At the rear of the crawler's deck, an electronics box with a camera on top is held up by two posts. Design the right-hand one.

The box's front face is the datum plane, and heights count from the deck. Sideways, measure from the line of the deck screws.
- **Deck:** two M4 screws come up from below, 7 and 23 mm in front of the datum plane.
- **Box:** two M4 threads in its face, 2 mm inboard, at heights of 107 and 142 mm. The box's underside is 89 mm up.
- **Room:** another box's flange ends 11 mm inboard, and the deck's edge is 10 mm outboard.

Box and camera weigh about 5 kg, with their middle some 200 mm up. The robot also climbs vertical pipe, so half that weight can act in any direction. Twenty a year.

The screws lie nearly in one line, so a straight bar will do. It is 12 mm wide, which leaves 5 mm to the neighbouring flange and 4 mm to the deck's edge. It is 30 mm deep, enough for both foot screws.

Half the weight is 25 N. Acting sideways 200 mm up, it gives 5 N m. The section's modulus that way is 30 × 12² / 6 = 720 mm³, so the stress is about 7 MPa. Width and depth follow from the screws, not from strength.

The bar is 154 mm high and ends 12 mm above the upper screw. Both box screws pass right through its depth from the front, so the box can be taken off without loosening the foot. Their holes leave 1.75 mm to the inner side. The foot has two M4 threads 9.5 mm deep.

It is milled from 6061, tapped in a jig and anodised.

The part in build123d (millimetres):

```python
"""Right stay."""

import math
from build123d import *

def grid(xs, ys, zs):
    return [(x, y, z) for x in xs for y in ys for z in zs]


PITCH = {2.5: 0.45, 3: 0.5, 4: 0.7, 5: 0.8, 6: 1, 8: 1.25, 10: 1.5, 12: 1.5, 14: 1.5, 16: 1.5, 20: 1.5}
CLEAR = {2.5: 2.9, 3: 3.4, 4: 4.5, 5: 5.5, 6: 6.6, 8: 9, 10: 10.5}
DECK_Z = 238
STAY_L, STAY_TOP, STAY_SCREW_AT, STAY_FEET = 30, 392, (116, (345, 380)), (7, 23)
RIGHT_STAY_X = 118
X, Y, Z = Vector(1, 0, 0), Vector(0, 1, 0), Vector(0, 0, 1)
ADD = Mode.ADD
CUT = Mode.SUBTRACT


def facing(point, way, x_dir=None):
    return Plane(origin=point, z_dir=way, x_dir=x_dir).location


def outline(corners):
    """A face through corners (u, v), or (u, v, radius) where the corner is rounded."""
    spots, ends, edges = [Vector(c[0], c[1]) for c in corners], [], []
    for k, (corner, p) in enumerate(zip(corners, spots)):
        if len(corner) < 3 or not corner[2]:
            ends.append((p, None, p))
            continue
        a, b = (spots[k - 1] - p).normalized(), (spots[(k + 1) % len(spots)] - p).normalized()
        half = math.acos(a.dot(b)) / 2
        run = corner[2] / math.tan(half)
        ends.append((p + a * run, p + (a + b).normalized() * (corner[2] / math.sin(half) - corner[2]), p + b * run))
    for (start, mid, end), following in zip(ends, ends[1:] + ends[:1]):
        if mid is not None:
            edges.append(Edge.make_three_point_arc(start, mid, end))
        if (following[0] - end).length > 1e-6:
            edges.append(Edge.make_line(end, following[0]))
    face = Face(Wire(edges))
    return face if face.normal_at().Z > 0 else -face


def sweep_flat(axis, span, section, mode=ADD):
    """Extrudes a section between two places on an axis; it is drawn in y z, x z or x y."""
    plane = Plane.YZ.offset(span[0]) if axis is X else Plane.XZ.offset(-span[1]) if axis is Y else Plane.XY.offset(span[0])
    with BuildSketch(plane) as sketch:
        add(section)
    extrude(sketch.sketch, amount=span[1] - span[0], dir=plane.z_dir, mode=mode)


def slab(axis, span, corners, mode=ADD):
    sweep_flat(axis, span, outline(corners), mode)


def holes(points, way, profile):
    """Cuts a hole of profile (radius, depth) at each point of the face that looks along way."""
    rim = [(0, 0, 0), *((r, 0, -depth) for r, depth in profile), (0, 0, -profile[-1][1])]
    tool = Solid.revolve(Face(Wire.make_polygon(rim)), 360, Axis.Z)
    with Locations(*[facing(p, way) for p in points]):
        add(tool, mode=CUT)


def drilled(d, points, way, depth):
    holes(points, way, [(d / 2, 0), (d / 2, depth)])


def tapped(m, points, way, depth=None):
    depth, core = depth or round(2.1 * m, 1), (m - PITCH[m]) / 2
    holes(points, way, [(m / 2, 0), (m / 2, depth), (core, depth), (core, depth + 2 * PITCH[m])])


def cleared(m, points, way, depth):
    drilled(CLEAR[m], points, way, depth)


def stay(foot_x, corners):
    side = math.copysign(1, foot_x)
    with BuildPart() as plate:
        slab(Y, (0, STAY_L), corners)
        cleared(4, grid([side * STAY_SCREW_AT[0] - foot_x], [0], [z - DECK_Z for z in STAY_SCREW_AT[1]]), -Y, STAY_L)
        tapped(4, grid([0], STAY_FEET, [0]), -Z, 9.5)
    return plate.part


top = STAY_TOP - DECK_Z

result = stay(RIGHT_STAY_X, [(-6, 0), (6, 0), (6, top, 2), (-6, top, 2)])
```
